The rotor of a drone motor carries its magnets on the inside of a spinning ring, which is this part. It must also lead the magnets' flux from each pole to the next.

Heights are from the motor's mounting face:
- 40 magnets form a circle 81.9 mm outside, from height 17 to 37, and are bonded in.
- An end cap, 85 mm in diameter, sits on top at height 41. Its spigot is 81.96 mm and reaches down to 37.5.
- The fixed base's rim, also 85 mm, ends at height 13.
- A fixed housing stands 44 mm from the axis.
- Speed up to 3,800 rpm; torque up to 5.5 N m.
- The finished rotor is balanced.
- Light rain and dust; 600 a year.

The flux decides the material: mild steel leads it well, where aluminium or ordinary austenitic stainless would not. With 40 poles round an 82 mm bore, the path from one magnet to the next is only 6.4 mm.

The bore is 82 mm, which leaves a thin glue gap for both the magnets and the cap's spigot. Outside, the ring is flush with the cap at 85 mm and passes the housing with 1.5 mm to spare. The wall is then 1.5 mm; whether it carries all the flux is to be tested by measuring the motor's torque per ampere.

It runs from height 14 to 41. That covers the magnets with 3 mm below them, and keeps 1 mm off the fixed rim. A 0.3 mm chamfer leads the spigot in.

Outside and bore are turned from tube in one chucking, so they run true to each other and little is left to balance. The outside and the lower end are painted against rust. So are the 3 mm of bore below the magnets, once these are bonded in and before the rotor is balanced; the rest of the bore stays bare for the glue.

The model, in build123d:

```python
"""Flux ring."""

from build123d import *

MOTOR_D = 85
RIM_T = 1.5
RING_Z = 14
CAP_Z = 41
RING_BORE = MOTOR_D - 2 * RIM_T


def outline(*points):
    """A flat figure through points (x, y); a third number rounds that corner."""
    with BuildSketch() as figure:
        Polygon(*[p[:2] for p in points], align=None)
        for x, y, radius in (p for p in points if len(p) == 3):
            fillet(figure.vertices().sort_by_distance((x, y, 0))[0], radius)
    return figure.sketch


def turned(*profile, mode=Mode.ADD):
    """Revolves (radius, z) points about z."""
    revolve(Plane.XZ * outline(*profile), Axis.Z, mode=mode)


r, bore = MOTOR_D / 2, RING_BORE / 2
with BuildPart() as part:
    turned((bore, RING_Z), (r, RING_Z), (r, CAP_Z), (bore + 0.3, CAP_Z), (bore, CAP_Z - 0.3))

result = part.part
```
